Background: on a tracked mower, an M10 eye bolt holds the inner end of the front wheel's sliding axle, so that the wheel stays square in its track. The track's tension draws the wheel back, and this part takes the eye bolt's push into the track beam.

Requirements:
- The bolt runs parallel to the beam's upright inner face, 10.9 mm from it.
- The face reaches 25 mm below the bolt's axis; another plate begins 31 mm above the axis.
- One M10 lock nut, 16 mm across flats, bears on the part's face toward the wheel.
- The push is up to 1,300 N.
- The cutting deck moves up and down close by, so the part may stand at most 25 mm out from the face.
- Two per machine, 2,000 a year, in mud and clippings.

Little room is left between the beam and the moving deck, so the lug is low: 23 mm, which keeps 2 mm inside the limit. The hole is 10.5 mm, centred 10.9 mm from the beam, and 12.1 mm of plate remains beyond its centre to support the nut.

At the root the push makes 1,300 N x 10.9 mm = 14 N m. On a 44 x 6 mm section that is 54 MPa, comfortable for S235. The bending fades towards the tip, so the sides taper from 44 to 28 mm and end in 8 mm radii that give passing grass less to catch on. The long foot is kept for the weld. It is laser-cut from 6 mm plate, tumbled to take off the burr, and welded on before coating. The nut's corners turn only 1.7 mm from the beam, so on the nut's side the 3 mm fillet must leave the middle 20 mm of the foot bare; on the other side it runs the full length. The two 12 mm runs beside the nut then carry 14.2 N m / 6 mm = 2,400 N, which is 47 MPa on their 2.1 mm throats.

The model, in FreeCAD:

```python
"""Inner lug."""

import FreeCAD as App
import Part
from FreeCAD import Vector

BEAM = 4
LINK = 6
AXLE_PLAY = 0.5
SLOT_BUSH = (10.2, 24, BEAM + AXLE_PLAY + 0.4)
EYE_BOLT_W = 12
INNER_LUG_H = 23
EYE_BOLT_OFFSET = SLOT_BUSH[2] + EYE_BOLT_W / 2

thickness = LINK
holes = [(0, EYE_BOLT_OFFSET, 10.5)]

points = [(-22, 0), (22, 0), (14, INNER_LUG_H), (-14, INNER_LUG_H)]
corners = [Vector(x, y, -thickness / 2) for x, y in points]
face = Part.Face(Part.makePolygon(corners + corners[:1]))
plate = face.extrude(Vector(0, 0, thickness))

# Round the two upper corners
upper = [
    e for e in plate.Edges
    if abs(e.CenterOfMass.y - INNER_LUG_H) < 1e-6 and abs(e.CenterOfMass.z) < 1e-6
]
plate = plate.makeFillet(8, upper)

for x, y, d in holes:
    plate = plate.cut(Part.makeCylinder(d / 2, thickness + 2, Vector(x, y, -thickness / 2 - 1)))

result = plate
Part.show(result)
```
